We need the foot that joins a robot arm to its stand, 1,000 a year. The stand's top is z = 0, the arm's turning axis the centre.

- Stand: closed top, 170 mm square. Four M8 threads on Ø132 at 45°, 135°, 225° and 315°; two Ø8 pins on that circle at 90° and 270°.
- First joint: its Ø116 flange lands at z = 21.2. A Ø91.9 spigot reaches 2 mm below that face, screw heads within Ø84 6 mm.
- Its M4 bolts enter 8.2 mm on Ø102, every 30° except 0° and 180°. A 3 mm pin sits at 180°. At 0°, grease must reach the face from outside, through a port closed by an M3 screw.
- Supply: an M12 panel connector near 195°, standing out 15 mm. Its wires turn up into the centre.

The joint applies 150 N m of torque and 150 N m of tipping. Expect dust and splashes.

Nearly every working surface is round about one axis, so I turn the foot from 6061-T6 bar and mill the rest. A casting would need the same cuts, so a die would save little.

The disc is Ø149. At worst one M8 bolt takes 150/0.132 = 1,140 N of tipping load, and it has 12 mm of metal under its head. Between the bolt pairs the disc stays 17 mm thick, which gives the locating pins long holes.

A Ø116 collar rises to 21.2 mm. Its Ø92 bore centres the joint's spigot and runs down to a 3 mm floor, so the wires can bend upward inside. The 12 mm wall between bore and outside holds the M4 threads, 10 mm deep, and the grease port.

The connector screws into a flat notch 55 mm from the axis, where 9 mm of wall remains. Its end then stands at 70 mm, inside the disc's edge.

The part in build123d (millimetres):

```python
"""Base plate."""

import math
from build123d import *

SHOULDER_HEIGHT = 89.2
LEAD_IN = 0.4
BEARING_BOND = 0.025
PIN_GRIP = 0.02
RUNNING_PLAY = 0.05
PITCH = {2: 0.4, 3: 0.5, 4: 0.7, 5: 0.8, 6: 1, 8: 1, 12: 1}  # M8 and M12 are the connectors' fine threads
PILOT_HIGH, TUBE_BOSS_HIGH = 2, 3
PORT_BACK, PORT_SPOT_D, PORT_SUNK, PORT_TAP = 4, 6, 1, 5  # grease port behind a coupling face
GUIDE_PIN_D = 3
GUIDE_PIN_DEEP = 6
CARRIER_THICK = 6
PRELOAD_HIGH = 1.5
SHAFT_FLAT = 0.7  # depth of the flats that drive the cam and the clutch plates
STAR_THICK = 2
STAR_GAP = 0.5
FRICTION_THICK = 0.5
SLEEVE_OVER = 1.5
CLUTCH_SHIM = 0.5
CLUTCH_PLATE = 1
CLUTCH_FITTED = 2.5
STAR_OVER = SLEEVE_OVER + CLUTCH_SHIM + CLUTCH_FITTED + CLUTCH_PLATE + FRICTION_THICK  # above the carrier
PIN_STEM_D = 3
POST_HIGH = 12
SHORT_POST = 5
BOARD_THICK, PLATE_THICK = 1.6, 1.5
HEAD_SIZE = (11, 20, 9.5)
HEAD_OVERLAP = 3.5
READER_SIZE = (5, 14, 4.5)


class Module:
    """The sizes of one joint module, and the levels along its axis that follow from them."""

    def __init__(self, **sizes):
        self.__dict__.update(sizes)
        self.branch_r = self.r - 0.5
        self.flange_back = self.flange_rim - self.out
        self.gear_face = self.seat - self.gear_long
        self.race_face = self.gear_face + self.ring_wide + 0.5
        self.floor = self.seat + 3.5
        self.cam_low = self.gear_face + 1.5
        self.cam_top = self.cam_low + self.ring_wide + 1
        self.nose_seal_z = self.gear_face + 1 - self.nose_seal[2]
        self.seal_z = self.hub_low + 1.2
        self.datum_r = self.seal[0] / 2 + 1.4
        self.front_z = self.seal_z + self.seal[2] + 0.3
        self.hub_top = self.front_z + self.front[2]
        self.rotor_z = self.stack_z - 2
        self.deck = self.sleeve_top + CARRIER_THICK
        self.rear_top = self.deck - 1.5 - PRELOAD_HIGH
        self.star_z = self.deck + STAR_OVER
        self.star_r, self.star_bore = self.pin_r - PIN_STEM_D / 2 - STAR_GAP, self.rear[0] + 0.2
        self.clip_z = self.star_z + STAR_THICK + FRICTION_THICK + CLUTCH_PLATE
        self.shim_z = self.deck + SLEEVE_OVER
        self.flat_z = self.shim_z + CLUTCH_FITTED - CLUTCH_SHIM
        self.end_d = self.rear[0] - RUNNING_PLAY  # bearing and brake sleeve slide over the shaft's end to their seat
        self.end_flat = self.rear[0] / 2 - SHAFT_FLAT
        self.disc_bore = self.rear[0] + 3
        self.journal = self.tube[0] - 0.5  # both ends of the wire tube
        self.plate_bore = self.tube[0] + 3
        self.boss_r = self.tube[0] / 2 + 2.5
        self.bush_bore, self.bush_seat = self.tube[1] - 0.5, self.tube[1] + 1
        self.board_z = self.deck + POST_HIGH
        self.board_top = self.board_z + BOARD_THICK
        self.plate_z = self.board_top + POST_HIGH
        self.plate_top = self.plate_z + PLATE_THICK
        self.boss_end = -self.out - PILOT_HIGH - TUBE_BOSS_HIGH
        self.head_r = self.disc_r - HEAD_OVERLAP + HEAD_SIZE[0] / 2
        self.reader_x = self.magnet_r + 0.5 + READER_SIZE[0] / 2
        self.bolt_tap = self.bolt_long - self.flange_rim + 1
        self.front_seat = self.front[1] + BEARING_BOND  # bonded, since the cam thrusts either way
        self.ring_hole = self.bolt + 0.4
        self.gear_tap = self.race_face + self.gear_screw_long - self.seat + 1.1
        # Of the places round a coupling, the grease port takes the first and the guide pin the one opposite.
        self.bolt_angles = [a for a in spaced(self.bolts + 2) if a % 180]


def spaced(count, start=0):
    return [start + k * 360 / count for k in range(count)]


LARGE = Module(
    name="Large", rated=108, peak=150,
    r=58, out=68, branch=68, end=-60, rim=36.5, blend=10,
    cap_top=63.5, cap_slant=6, cap_taper=2, cap_round=4, cap_bevel=12,
    bolt=4, bolts=10, bolt_r=51, bolt_long=12, washer=(9, 0.8), pilot_r=46, flange_rim=3, twist=12,
    grease_r=29, grease_d=2, grease_wide=3, relief_r=27, lines=1000,
    gear_r=55, gear_long=36, seat=-23, pitch_r=31.75, ring_r=42.5, ring_wide=10, brim=3, short_ring=False,
    gear_screw_r=51, gear_screw_long=35, gear_screws=spaced(12, 15),
    ring_screw_r=38.5, ring_screw_long=16, ring_screws=spaced(12, 15),
    hub_r=22, hub_low=-32, seal=(25, 32, 4), nose_seal=(20, 26, 4), front=(25, 37, 7), rear=(20, 32, 7),
    cam_d=23, tube=(14, 11), clip=(19, 1.2), clutch_d=36, clutch_newtons=315, magnet_r=10,
    stator_r=35, gap_r=25.5, stack=20, stack_z=-13.5, coil=5, rotor_d=40, sleeve_wall=3, sleeve_top=14, coil_groove=None,
    window=(56, 42, -6), carrier_screw_r=40.5, carrier_screws=[60, 120, 240, 300],
    ribs=[60, 90, 120, 240, 270, 300], wall_ribs=[*range(60, 121, 15), *range(240, 301, 15)], boss_draft=0.8,
    board_r=53.5, board_flat=41, notch=(45, -6, 15), lane_x=50,
    bay=(30, 58, 8), reader_bay=(3, 23, 30),  # in the cover plate: x, width, corner; x from, x to, y
    eye=(17.5, 180, 12),  # radius, angle, diameter; set out from the middle to leave the tube bearing's seat whole
    post_r=49.5, posts={45: POST_HIGH, 135: SHORT_POST, 225: SHORT_POST, 315: POST_HIGH},
    star_steel="alloy steel 42CrMo4", pin_r=44, pin_angle=208, disc_r=30, head_angle=180, hub_screw_angle=128,
    wire=2.2, phase_wire=1.8, phase_y=[5.5, 8.5, 11.5], power_pitch=5, motor_pitch=4, power_plug=(10, 7.5, 10), motor_plug=(13, 6, 10),
    plugs={"motor": (39, 21, 0), "branch power": (43, -16, 0), "branch bus": (38, -24, 0), "centre power": (38, 4, 90),
           "centre bus": (38, -6, 90), "wrist feed": (33.5, -14, 90), "reader": (13, 36, 0), "head": (-44, 0, 90)},
)
BASE_D, BASE_PLATE, BASE_FLOOR = 149, 12, 3
BASE_LAND, BASE_LAND_WIDE, BASE_LAND_ROUND = 17, 66, 10  # the raised lands between the pairs of bolts
BASE_HIGH = SHOULDER_HEIGHT - LARGE.out
BASE_BOLT_R, BASE_BOLT_HOLE, BASE_BOLTS, BASE_PIN_D, BASE_PINS = 66, 8.5, spaced(4, 45), 8, spaced(2, 90)
INLET_ANGLE, INLET_R, INLET_WIDE, INLET_HIGH, INLET_THREAD = 195, 55, 28, 10.5, 12
DOWN = (Align.CENTER, Align.CENTER, Align.MAX)


def around(r, angles, z=0):
    """Places on a circle about z, each with its x pointing outward."""
    return [Rot(0, 0, a) * Pos(r, 0, z) for a in angles]


def chamfered(points):
    """A run of (r, z) points; a third number is the chamfer of that corner."""
    run = []
    for k, (r, z, *size) in enumerate(points):
        for other in (points[k - 1], points[(k + 1) % len(points)]) if size else ():
            share = size[0] / math.dist((r, z), other[:2])
            run.append((r + (other[0] - r) * share, z + (other[1] - z) * share))
        if not size:
            run.append((r, z))
    return run


def section(points):
    """The half section of a round piece, for revolving about z."""
    with BuildSketch(Plane.XZ) as sketch:
        with BuildLine():
            Polyline(*chamfered(points), close=True)
        make_face()
    return sketch.sketch


def drill(places, d, deep):
    """Holes that run from each place down its z."""
    with Locations(*places):
        Cylinder(d / 2, deep, align=DOWN, mode=Mode.SUBTRACT)


def tap(places, d, deep):
    """Blind threads, with the core hole two pitches deeper."""
    drill(places, d - PITCH[d], deep + 2 * PITCH[d])
    drill(places, d, deep)


def ream(places, d, deep):
    drill(places, round(d - 0.2, 1), deep + 1)
    drill(places, d, deep)


OUTWARD = Rot(0, 90, 0)


def port(m, sunk=PORT_SUNK):
    """The seat of the grease screw, behind a coupling face whose z points out of the piece."""
    return Pos(m.r - sunk, 0, -PORT_BACK) * OUTWARD


def coupling_holes(m, face, sunk=PORT_SUNK):
    """Threads of the coupling bolts, the guide pin's hole, and the grease port with its passage to the face."""
    tap([face * p for p in around(m.bolt_r, m.bolt_angles)], m.bolt, m.bolt_tap)
    ream([face * Pos(-m.bolt_r, 0, 0)], GUIDE_PIN_D - PIN_GRIP, GUIDE_PIN_DEEP)
    drill([face * port(m, sunk) * Pos(0, 0, 6)], PORT_SPOT_D, 6)
    tap([face * port(m, sunk)], 3, PORT_TAP)
    drill([face * Pos(m.bolt_r, 0, 0)], 2, PORT_BACK)


def base_section():
    m = LARGE
    return [(0, 0), (BASE_D / 2, 0, 0.5), (BASE_D / 2, BASE_LAND, 0.8), (m.r, BASE_LAND), (m.r, BASE_HIGH, LEAD_IN),
            (m.pilot_r, BASE_HIGH, LEAD_IN), (m.pilot_r, BASE_FLOOR), (0, BASE_FLOOR)]


BASE_FACE = Pos(0, 0, BASE_HIGH)
INLET = around(INLET_R, [INLET_ANGLE], INLET_HIGH)[0] * OUTWARD

with BuildPart() as piece:
    revolve(section(base_section()), Axis.Z)
    with BuildSketch(Plane.XY.offset(BASE_PLATE)) as seats:  # seats of the bolts, on both sides of the lands
        Rectangle(2 * BASE_D, 2 * BASE_D)
        Rectangle(BASE_LAND_WIDE, 2 * BASE_D, mode=Mode.SUBTRACT)
        Circle(LARGE.r, mode=Mode.SUBTRACT)
        fillet([v for v in seats.vertices() if 1 < abs(v.Y) < LARGE.r], BASE_LAND_ROUND)
    extrude(amount=BASE_LAND - BASE_PLATE, mode=Mode.SUBTRACT)
    with BuildSketch():  # notch for the supply connector
        with Locations(*around(INLET_R + 20, [INLET_ANGLE])):
            RectangleRounded(40, INLET_WIDE, 5.5)
    extrude(amount=BASE_HIGH, mode=Mode.SUBTRACT)
    coupling_holes(LARGE, BASE_FACE)
    drill(around(BASE_BOLT_R, BASE_BOLTS, BASE_PLATE), BASE_BOLT_HOLE, BASE_PLATE)
    drill(around(BASE_BOLT_R, BASE_PINS, BASE_LAND), BASE_PIN_D, BASE_LAND)
    drill([INLET], INLET_THREAD, 14)  # tapped through

result = piece.part
```
